- Carries one of a heater's two mains coils on an iron core leg and insulates it from the earthed iron.
- Datum: the shoulder at the leg's foot, on which it stands. The leg is 45 × 50 mm with sharp corners; its stacked sheets vary a little in thickness. Wedges take up the play.
- The winding is 8 mm deep and lies 26.5 to 171.5 mm up, between 2 mm end cheeks, with 0.5 mm of tape over it. Its leads come out below.
- An insulating collar rests on this part's top end, 188 mm up.
- The nearest housing wall is 16 mm from the leg's face.
- The coil has 310 turns of 0.23 m in 2.27 mm² copper, or 1.45 kg, and takes 190 V. A thermostat opens at 130 °C, a thermal fuse at 152 °C.
- There is no money for moulds. We need 1,000 a year.

Between leg and housing there is 16 mm, of which winding and tape take 8.5 mm. The tube has to insulate, carry the coil and slide over an uneven stack in what is left.

It is glass cloth and epoxy, wound on a mandrel and cured. The resin must be a hot-curing one of class F, 155 °C, with a glass transition above that: the coil can reach 152 °C before its fuse opens, and common epoxy softens below that. A wound tube needs no mould and gives a closed wall without a seam between coil and iron. A closed metal tube would be a shorted turn.

The bore is 47 × 52 mm: 1 mm of play on each side lets it pass the stack and leaves room for the wedges. With a 1.5 mm wall, 5 mm of air remains outside the tape. The bore's corners have a 2 mm radius, which still clears the leg's sharp edges by 0.6 mm. Outside they are 3.5 mm, so the wire isn't bent over a sharp edge.

The tube runs the full 188 mm. It stands on the shoulder, holds the winding clear of it for the leads, and supports the collar on its end.

The part in CadQuery (millimetres):

```python
"""Bobbin tube."""

import cadquery as cq

POLE_W = 45
POLE_D = 50  # thickness of the stack
BOBBIN_PLAY, BOBBIN_R, BOBBIN_T, BOBBIN_L = 1, 2, 1.5, 188


def round_leg(grow):
    """A rounded block round a core leg, at a distance from the bobbin's bore."""
    return (
        cq.Workplane("XY")
        .rect(POLE_W + 2 * (BOBBIN_PLAY + grow), POLE_D + 2 * (BOBBIN_PLAY + grow))
        .extrude(BOBBIN_L)
        .edges("|Z")
        .fillet(BOBBIN_R + grow)
    )


tube = round_leg(BOBBIN_T).cut(round_leg(0))

result = tube
```
